- Vacuum chamber round an electron microscope's specimen, at 7 × 10⁻⁴ Pa. It carries the column and must keep stray magnetic fields off the beam.
- Datum: specimen point; x right, y back, z up, mm.
- Top, z 95: lens, 124 spigot, four M6 on 148.
- Base, z -197: load plate, M10 at x ±70, y -60 and 80.
- Front, y -90: stage door, seal 214 × 197 about z -26. The stage reaches 176.5 inside and draws out on 20 mm rods in 24 mm bushes at x ±100, z -153. For transport the door is screwed to the chamber through two 5.5 holes at x ±92, z 89.
- Right, x 137: airlock, opening 154 × 26 about z -7, six M5 at y 0 and ±72, z -93 and 48.
- Back, y 108: 85 mm pump duct at z -65, M6 at ±70 and ±35 from its axis; 10 mm light guide at x -15, z 46, with four M3 on 44.
- Left: X-ray probe, rising 30° from the datum; backscatter probe, level at z 7, 23° forward; both 19 across. Vent pipe 6.35 at y -60, z -134.
- 60 a year; no tooling budget.

Lens, airlock and both probes must line up at the specimen, so their seats are cut in one solid block, 274 × 198 × 292. It is milled from S235: a casting would need a pattern and could leak through pores. The steel also screens the beam. Nickel plating protects the inside, paint the outside.

The room, 204 × 178 × 188, is open to the front over its full width and height, and is milled from there. Its 16 mm corner radii admit a cutter up to 32 mm across. The depth leaves 1.5 mm behind the stage.

The back wall is 20 thick, so the duct's M6 holes, 11.5 deep, end 8.5 short of the vacuum. The floor is 77 thick because the stage's rods run through it in air, with 23 of steel between their bores and the room. The vent's passage, open to the vacuum, crosses the left bore with 4.25 of steel between them.

The two slanting probe holes step from 24 to 38 at 136 from the beam, measured along each hole. That shoulder sets the depth of each port before it is welded. The X-ray port's hole breaks out through the top edge and notches the top face as far as 10.5 from the left face, so its weld runs over both faces.

Two M5 holes in the front face, 16 deep at x ±92, z 89, take the screws that fix the stage door for transport. Against plain steel these would find no hold, and the stage could slide out 180 on its rods. An M5 × 35 screw through the door, 25 thick, has 10 of thread here. The holes lie above the door's seal, with 19 of steel between them and the room.

The model, in FreeCAD:

```python
"""Chamber. Milled from solid low-carbon steel, which screens the beam; nickel plated inside."""

import math
import FreeCAD as App
import Part
from FreeCAD import Vector

UP = Vector(0, 0, 1)
DOWN = Vector(0, 0, -1)
RIGHT = Vector(1, 0, 0)
BACK = Vector(0, 1, 0)
UNDER_TIP = {3: 2, 5: 3, 6: 3.5, 10: 5}  # a blind tapped hole is so much deeper than its screw

# The cord of an FKM face seal and its groove, squeezed 23 to 24% to a metal stop: diameter, width, depth
CORD, HEAVY_CORD = (3, 3.9, 2.3), (3.55, 4.6, 2.7)


def circle_of(centre, way, d, count, z=0, start=45):
    turn = App.Rotation(UP, way)
    angles = [math.radians(start + 360 * k / count) for k in range(count)]
    return [centre + turn.multVec(Vector(d / 2 * math.cos(a), d / 2 * math.sin(a), z)) for a in angles]


def heading(azimuth, rise=0):
    a, b = math.radians(azimuth), math.radians(rise)
    return Vector(math.cos(a) * math.cos(b), math.sin(a) * math.cos(b), math.sin(b))


def about(half, middle=0):
    return (middle - half, middle + half)


LOAD_PLATE_T, LOAD_TOP = 25.4, 753
SPECIMEN_Z = 950
SPECIMEN = Vector(0, 0, 0)
CHAMBER_HALF, CHAMBER_Y, CHAMBER_Z = 137, (-90, 108), (LOAD_TOP - SPECIMEN_Z, 95)
CHAMBER_R, ROOM_R, SLOT_R = 6, 16, 5
ROOM_HALF, ROOM_BACK, ROOM_Z = 102, 88, (-120, 68)
LENS_SEAT, LENS_SEAL = 124, 131
SLOT_HALF, SLOT_Z = 77, (-20, 6)  # passes a 150 specimen
GUIDE_X = 100
GUIDE_Z = -153
GUIDE_D = 20
GUIDES = [Vector(x, CHAMBER_Y[0], GUIDE_Z) for x in about(GUIDE_X)]
TAKE_OFF, BACKSCATTER_AZIMUTH = 30, 203
XRAY_WAY, BACKSCATTER_WAY = heading(180, TAKE_OFF), heading(BACKSCATTER_AZIMUTH)
BACKSCATTER = Vector(0, 0, 7)
XRAY_PORT, BACKSCATTER_PORT, PORT_D = (136, 200), (136, 200), 38
VENT = Vector(-CHAMBER_HALF, -60, -134)
VENT_OUTLET = VENT + Vector(60, 0, 0)
LIFTING_EYES = [Vector(x, CHAMBER_Y[1], 70) for x in about(118)]  # M10
TRANSPORT_HOLES = [Vector(x, CHAMBER_Y[0], 89) for x in about(92)]  # M5, to fix the stage door for transport

# A set of like screws: thread, length, what they clamp, which way they point out, and where their heads bear
CHAMBER_BOLTS = (10, 40, LOAD_PLATE_T, DOWN,
                 [Vector(x, y, LOAD_TOP - LOAD_PLATE_T - SPECIMEN_Z) for x in about(70) for y in (-60, 80)])
DUCT_Z = 885
DUCT_SEAL = 96
DUCT = Vector(0, CHAMBER_Y[1], DUCT_Z - SPECIMEN_Z)
DUCT_BOLTS = (6, 20, 12, BACK, [DUCT + Vector(x, 12, z) for x in about(70) for z in about(35)])
SLOT_MID = sum(SLOT_Z) / 2
SLOT_SEAL = (163, 36, 10)
GATE_PLATE_BOLTS = (5, 16, 3, RIGHT,
                    [Vector(CHAMBER_HALF + 3, y, z) for y in (-72, 0, 72) for z in (-93, 48)])
OBJECTIVE = Vector(0, 0, CHAMBER_Z[1])
OBJECTIVE_BOLTS = (6, 20, 12, UP, circle_of(OBJECTIVE, UP, 148, 4, 12))
STUB_CIRCLE = 42
PORT_SEAL = 31
LOWER_DETECTOR = Vector(-15, CHAMBER_Y[1], 46)
LOWER_DETECTOR_SCREWS = (3, 10, 5, BACK, circle_of(LOWER_DETECTOR, BACK, STUB_CIRCLE + 2, 4, 5))


def block(x, y, z, r, axis):
    """A block between limits; r rounds its edges along the axis."""
    box = Part.makeBox(x[1] - x[0], y[1] - y[0], z[1] - z[0], Vector(x[0], y[0], z[0]))
    edges = [e for e in box.Edges if abs(e.tangentAt(e.FirstParameter).dot(axis)) > 0.9]
    return box.makeFillet(r, edges)


def boss(d, span, point, way):
    """A cylinder over span along the way from the point."""
    return Part.makeCylinder(d / 2, span[1] - span[0], point + way * span[0], way)


def bore(shape, d, span, way, *points):
    for point in points:
        shape = shape.cut(boss(d, span, point, way))
    return shape


def tap(shape, *sets):
    """Tapped holes for these screws."""
    for m, length, grip, way, points in sets:
        shape = bore(shape, m, (-length - UNDER_TIP[m], -grip + 0.1), way, *points)
    return shape


def seal_groove(shape, d, point, way, cord=CORD):
    """A face groove of mean diameter d under the point."""
    width, depth = cord[1:]
    ring = boss(d + width, (-depth, 0), point, way).cut(boss(d - width, (-depth, 0), point, way))
    return shape.cut(ring)


def frame_groove(shape, size, x, z, cord=CORD):
    """A groove round a window in the right face; size is the mean width, height and corner radius."""
    w, h, r = size
    width, depth = cord[1:]
    outer, inner = [
        block((x - depth, x), about(w / 2 + s), about(h / 2 + s, z), r + s, RIGHT)
        for s in (width / 2, -width / 2)
    ]
    return shape.cut(outer.cut(inner))


part = block(about(CHAMBER_HALF), CHAMBER_Y, CHAMBER_Z, CHAMBER_R, UP)
part = part.cut(block(about(ROOM_HALF), (CHAMBER_Y[0], ROOM_BACK), ROOM_Z, ROOM_R, BACK))
part = bore(part, LENS_SEAT, (ROOM_Z[1], CHAMBER_Z[1]), UP, SPECIMEN)
part = seal_groove(part, LENS_SEAL, OBJECTIVE, UP)
part = part.cut(block((ROOM_HALF - 1, CHAMBER_HALF), about(SLOT_HALF), SLOT_Z, SLOT_R, RIGHT))
part = frame_groove(part, SLOT_SEAL, CHAMBER_HALF, SLOT_MID, HEAVY_CORD)
part = bore(part, 24, (90, XRAY_PORT[0]), XRAY_WAY, SPECIMEN)
part = bore(part, PORT_D, XRAY_PORT, XRAY_WAY, SPECIMEN)
part = bore(part, 24, (90, BACKSCATTER_PORT[0]), BACKSCATTER_WAY, BACKSCATTER)
part = bore(part, PORT_D, BACKSCATTER_PORT, BACKSCATTER_WAY, BACKSCATTER)
part = bore(part, 82, (-21, 0), BACK, DUCT)
part = seal_groove(part, DUCT_SEAL, DUCT, BACK, HEAVY_CORD)
part = bore(part, 20, (-21, 0), BACK, LOWER_DETECTOR)
part = seal_groove(part, PORT_SEAL, LOWER_DETECTOR, BACK)
part = bore(part, 6.4, (0, 8), RIGHT, VENT)
part = bore(part, 5.5, (8, 63), RIGHT, VENT)
part = bore(part, 5, (-3, 24), heading(-90, 45), VENT_OUTLET)
part = bore(part, 10, (-20, 0), BACK, *LIFTING_EYES)
part = bore(part, 5, (0, 16), BACK, *TRANSPORT_HOLES)
part = bore(part, GUIDE_D + 4, (0, CHAMBER_Y[1] - CHAMBER_Y[0]), BACK, *GUIDES)
part = tap(part, CHAMBER_BOLTS, OBJECTIVE_BOLTS, DUCT_BOLTS, GATE_PLATE_BOLTS, LOWER_DETECTOR_SCREWS)

result = part.removeSplitter()
Part.show(result)
```
